The encoder cable of a motor comes out of the rear cover, under a small hood. Another hood stands just ahead and ends at x = -16.5, so this cable must leave at 45°, forward and toward one side. The origin is midway between the screws on the cover's flat; x is rearward, sizes in mm.

- The flat reaches from x = -15 to 5 and is 30 wide.
- Two M2.5 x 10 screws at y = ±11.3, in metal sleeves 3.5 across and 5 long.
- Twelve cores of 0.7 rise from an 8 mm port at (-3.5, 1.5).
- The cable is 6 across; its grommet suits a 7.2 hole. A crimped ring, 4 long, follows inside, and resin fills the hood.
- A 1.5 sponge gasket, squeezed to 1, seals it.
- At most 20 high. The cover reaches about 105 °C.
- Yearly need: 20,000.

The cable's angle shapes this hood. A grommet seals best in a wall that is square to its cable, so the front corners are cut off at 45° and the hole sits in one of the slanting walls, at (-8, -8.5). The other corner is cut too, which leaves an 11 mm nose.

The plan is 15 mm long and 28 wide, within the flat. The height is 10.6 mm: the 7.2 mm hole, centred 5.4 mm up, leaves 1.8 mm below it and 1.6 above.

It is moulded in PA6-GF30 V0 with 1.4 mm walls, 1.1 mm between the screw pockets and the room, and 1° of draft, open below so that the resin can be poured in. The screw seats lie at 5.05 mm, 0.05 above the sleeves, so the screws nip the plastic and then bear on metal. A 1 mm rebate behind the 0.8 mm rim sets the gasket's squeeze.

The model, in FreeCAD:

```python
"""Feedback hood."""

import math
import FreeCAD as App
import Part
from FreeCAD import Vector

MOULD_DRAFT = 1
HOOD_W = 28
HOOD_WALL = 1.4
HOOD_SCREW_Y = 11.3
POCKET_D = 5.4
SIGNAL_FRONT = -11
SIGNAL_BACK = 4
SIGNAL_H = 10.6
SIGNAL_EAVE = 7
SIGNAL_EXIT_H = 5.4
SIGNAL_NOSE_W, SIGNAL_SLANT, SIGNAL_EXIT, SIGNAL_ANGLE = 11, 2, (-8, -8.5), 45
GASKET_GAP = 1
RIM_T = 0.8
SLEEVE_HOLE = 3.7
SLEEVE_L = 5
HOOD_NIP = 0.05
HOOD_SEAT = SLEEVE_L + HOOD_NIP
SIGNAL_D = 6
GROMMET_WALL = 0.6
GROMMET_LIP = 1
STRAIN_AT = HOOD_WALL + 0.15 + GROMMET_LIP
EXIT_DEPTH = STRAIN_AT + 1


def tan(degrees):
    return math.tan(math.radians(degrees))


def polar(r, degrees):
    return r * math.cos(math.radians(degrees)), r * math.sin(math.radians(degrees))


def outline(corners, z=0):
    """A closed wire at height z round convex corners (u, v, radius)."""
    points = [Vector(u, v, z) for u, v, radius in corners]
    bends = []
    for i, corner in enumerate(points):
        radius = corners[i][2]
        before = (points[i - 1] - corner).normalize()
        after = (points[(i + 1) % len(points)] - corner).normalize()
        half = before.getAngle(after) / 2
        reach = radius / math.tan(half)
        middle = corner + (before + after).normalize() * (radius / math.sin(half) - radius)
        bends.append((corner + before * reach, middle, corner + after * reach))
    edges = []
    for i, bend in enumerate(bends):
        edges.append(Part.Arc(*bend).toShape())
        edges.append(Part.LineSegment(bend[2], bends[(i + 1) % len(bends)][0]).toShape())
    return Part.Wire(edges)


def slot(y, length, radius, z):
    """A closed wire at height z round a slot along Y, length between its centres."""
    low, high = y - length / 2, y + length / 2
    a, b = Vector(radius, high, z), Vector(-radius, high, z)
    c, d = Vector(-radius, low, z), Vector(radius, low, z)
    return Part.Wire([
        Part.Arc(a, Vector(0, high + radius, z), b).toShape(),
        Part.LineSegment(b, c).toShape(),
        Part.Arc(c, Vector(0, low - radius, z), d).toShape(),
        Part.LineSegment(d, a).toShape(),
    ])


def both_sides(corners):
    """Corners and their mirror image in the u axis."""
    return corners + [(u, -v, *r) for u, v, *r in corners[::-1]]


def signal_plan(inset=0, draft=0):
    """Corners of the plan; draft moves the sides in about the same corner centres."""
    inset, radius = inset + draft, 0.8 - draft
    side, mitre = HOOD_W / 2 - inset, inset * tan(SIGNAL_ANGLE / 2)
    shoulder = SIGNAL_FRONT + (HOOD_W - SIGNAL_NOSE_W) / 2 / tan(SIGNAL_ANGLE)
    return both_sides([(SIGNAL_BACK - inset, side, radius), (shoulder + mitre, side, radius), (SIGNAL_FRONT + inset, SIGNAL_NOSE_W / 2 - mitre, radius)])


# Z points into the hood
SIGNAL_EXIT_PLANE = App.Placement(Vector(*SIGNAL_EXIT, SIGNAL_EXIT_H), App.Rotation(Vector(0, 0, 1), Vector(*polar(1, SIGNAL_ANGLE), 0)))
SIGNAL_HOOD = dict(plan=signal_plan, height=SIGNAL_H, eave=SIGNAL_EAVE, back=SIGNAL_BACK, slant=SIGNAL_SLANT, exit=SIGNAL_EXIT_PLANE, cable=SIGNAL_D)


def drafted_plan(plan, inset, height):
    """The plan raised to height, narrowing by the mould draft."""
    draft = height * tan(MOULD_DRAFT)
    return Part.makeLoft([outline(plan(inset)), outline(plan(inset, draft), height)], True, True)


def hood_body(hood, inset=0):
    """The outside of a hood, or with inset its room: sides and back slant in above the eave, round two screw pockets."""
    top, eave, slant = hood["height"] - inset, hood["eave"], hood["slant"]
    lean = slant / (hood["height"] - eave)
    body = drafted_plan(hood["plan"], inset, top)
    for reach, angle in ((HOOD_W / 2, 90), (HOOD_W / 2, -90), (hood["back"], 0)):
        normal = Vector(*polar(1, angle), lean).normalize()
        point = Vector(*polar(reach, angle), eave) - normal * inset
        beyond = Part.makeBox(80, 80, 40, Vector(-40, -40, 0))
        beyond.Placement = App.Placement(point, App.Rotation(Vector(0, 0, 1), normal))
        body = body.cut(beyond)
    if not inset:
        roof = max(body.Faces, key=lambda f: f.CenterOfMass.z)
        body = body.makeFillet(0.4, roof.Edges)
    floor = 0 if inset else HOOD_SEAT
    radius = (POCKET_D + 1.4 * inset) / 2
    for side in (1, -1):
        y = side * (HOOD_SCREW_Y + 3)
        pocket = Part.makeLoft([
            slot(y, 6, radius, floor),
            slot(y, 6, radius + (top + 1) * tan(MOULD_DRAFT), floor + top + 1),
        ], True, True)
        body = body.cut(pocket)
    return body


def hood_room(hood):
    """The hollow of a hood, with the rebate for its gasket."""
    rebate = drafted_plan(hood["plan"], RIM_T, GASKET_GAP)
    return hood_body(hood, HOOD_WALL).fuse(rebate).removeSplitter()


hood = SIGNAL_HOOD

shell = hood_body(hood).cut(hood_room(hood))
for y in (HOOD_SCREW_Y, -HOOD_SCREW_Y):
    shell = shell.cut(Part.makeCylinder(SLEEVE_HOLE / 2, hood["height"] + 2, Vector(0, y, -1)))
cable_exit = Part.makeCylinder(hood["cable"] / 2 + GROMMET_WALL, EXIT_DEPTH)
cable_exit.Placement = hood["exit"]
shell = shell.cut(cable_exit)

result = shell.removeSplitter()
Part.show(result)
```
